Two landing legs of a 5.7 kg drone meet under its plywood floor, and this part ties them together and to the floor. Measured from its centre, each leg is a flat strip 25 mm wide and 3 mm thick that lies against the underside along x and is held from below by M4 x 8 screws at 20 and 38 mm; the 3 mm floor above has 3.4 mm holes at x ±42, y ±35 mm for M3 x 8 screws from above, and side walls 94 mm apart may touch the ends. A landing pushes each foot up with 92 N, 157 mm out, and drags it aft with 28 N, 141 mm below the part; 500 are needed a year, for dry outdoor use.

The legs' upward loads bend the part across the aircraft, and their drag twists it fore and aft. That gives an H: a 25 mm crossbar as wide as the legs, and two arms 10 x 80 mm that reach the floor's screws.

It is cut by laser from 5 mm 6061-T6 plate, then drilled and tapped in a jig. Between the floor screws the moment is 92 × 115 = 10.6 N m, which gives 102 MPa in the full section and 121 MPa at the inner M4 holes, against a yield of 240. In 3 mm plate the same section would see 336 MPa and bend. Five millimetres also gives the M4 screws 1.25 diameters of thread, so no nuts are needed.

Drag makes 28 × 141 = 3.9 N m a side, or 56 N at each screw 70 mm apart. That bends an arm to 30 MPa. Corners are rounded by 3 mm.

The model, in build123d:

```python
"""Leg bar. Its arms are screwed to the floor, and take the legs' moment fore and aft."""

from build123d import *

SIDES = (1, -1)  # port, starboard
FRAME_X = 47  # inner faces of the side plates
LEG_Y = 12.5
LEG_W = 25
BAR_T, LEG_SCREWS, BAR_ARM, BAR_SCREWS = 5, (20, 38), (10, 80), (42, 35)  # an H under the floor: its arms' width and length, and their screws' x and y


def bar_screws():
    return [(side * BAR_SCREWS[0], LEG_Y + way * BAR_SCREWS[1]) for side in SIDES for way in SIDES]


def leg_bar_outline():
    with BuildSketch() as outline:
        Rectangle(2 * FRAME_X, LEG_W)
        with GridLocations(2 * FRAME_X - BAR_ARM[0], 0, 2, 1):
            Rectangle(*BAR_ARM)
        fillet(outline.vertices(), 3)
    return outline.sketch


with BuildPart() as cross:
    extrude(leg_bar_outline(), BAR_T)
    with Locations([(side * x, 0, BAR_T) for side in SIDES for x in LEG_SCREWS]):
        Hole(4 / 2)  # M4
    with Locations([(x, y - LEG_Y, BAR_T) for x, y in bar_screws()]):
        Hole(3 / 2)  # M3

result = cross.part
```
